In a robot's finger, one motor bends the knuckle and this small link makes the fingertip curl along with it. Positions are for a straight finger, from the knuckle pin: "down" is toward the tip.

- First pin, 2 mm, fixed in the palm: 5 mm up and 5 mm to the palm side.
- Second pin, 2 mm, fixed in the fingertip: 37 mm down and 5 mm to the back side.
- The link crosses between the knuckle pin and the fingertip's pivot pin, which is 42 mm down. Both are 3 mm thick, and the link may touch neither as the finger bends from 0 to 85 degrees.
- It runs in a slot 3.6 mm wide.
- A finger carries 31 N, at worst at its very end, 40 mm beyond the fingertip's pivot.
- It must turn freely on both pins, without grease.
- Eight per robot, 800 a year.

The two pins are √(10² + 42²) = 43.17 mm apart, and that fixes the length. The width comes from the crossing. With the finger straight, the link's centre line passes 3.71 mm from the 3 mm knuckle pin. Bending opens that gap, and the fingertip's pivot never comes nearer than 4.3 mm. Half of 4.1 mm plus the pin's 1.5 mm is 3.55 mm, so 0.16 mm remains.

That leaves 1 mm of metal beside each 2.1 mm eye, which rules out plastic. A load that pulls the finger open makes the link push, at worst with 31 × 40 / 4.3 = 290 N, or about 48 MPa where a 2 mm pin bears on 3 mm of metal. The link's full 12.3 mm² sees 24 MPa. So short a link yields before it buckles, at about 205 MPa or 2.5 kN. Stainless 304 sheet bears that easily and doesn't rust on dry pins.

I choose 3 mm sheet, which has 0.3 mm of play on each side in the slot. The flat outline with round ends is laser-cut. The eyes are drilled in a jig, because the curl depends on their distance and a cut hole this small is rough. Tumbling takes off the burrs.

CAD program (OpenSCAD, mm):

```openscad
// Finger link, lying flat: the eye for the palm's pin is at the origin, the eye for the fingertip's pin along x, and z is the thickness.

$fn = 96;
eps = 0.01;

PHALANX = 42;
CRANK = 5;  // the fingertip's pin lies this far above its pivot and to the back side, the palm's pin as far above the knuckle pin and to the palm side
LINK_L = sqrt(pow(2 * CRANK, 2) + pow(PHALANX, 2));
LINK_T = 3;
LINK_EYE = 2.1;
LINK_R = 2.05;

module at_eyes() {
    for (x = [0, LINK_L])
        translate([x, 0, 0])
            children();
}

difference() {
    linear_extrude(LINK_T)
        hull()
            at_eyes()
                circle(r = LINK_R);

    at_eyes()
        translate([0, 0, -eps])
            cylinder(d = LINK_EYE, h = LINK_T + 2 * eps);
}
```
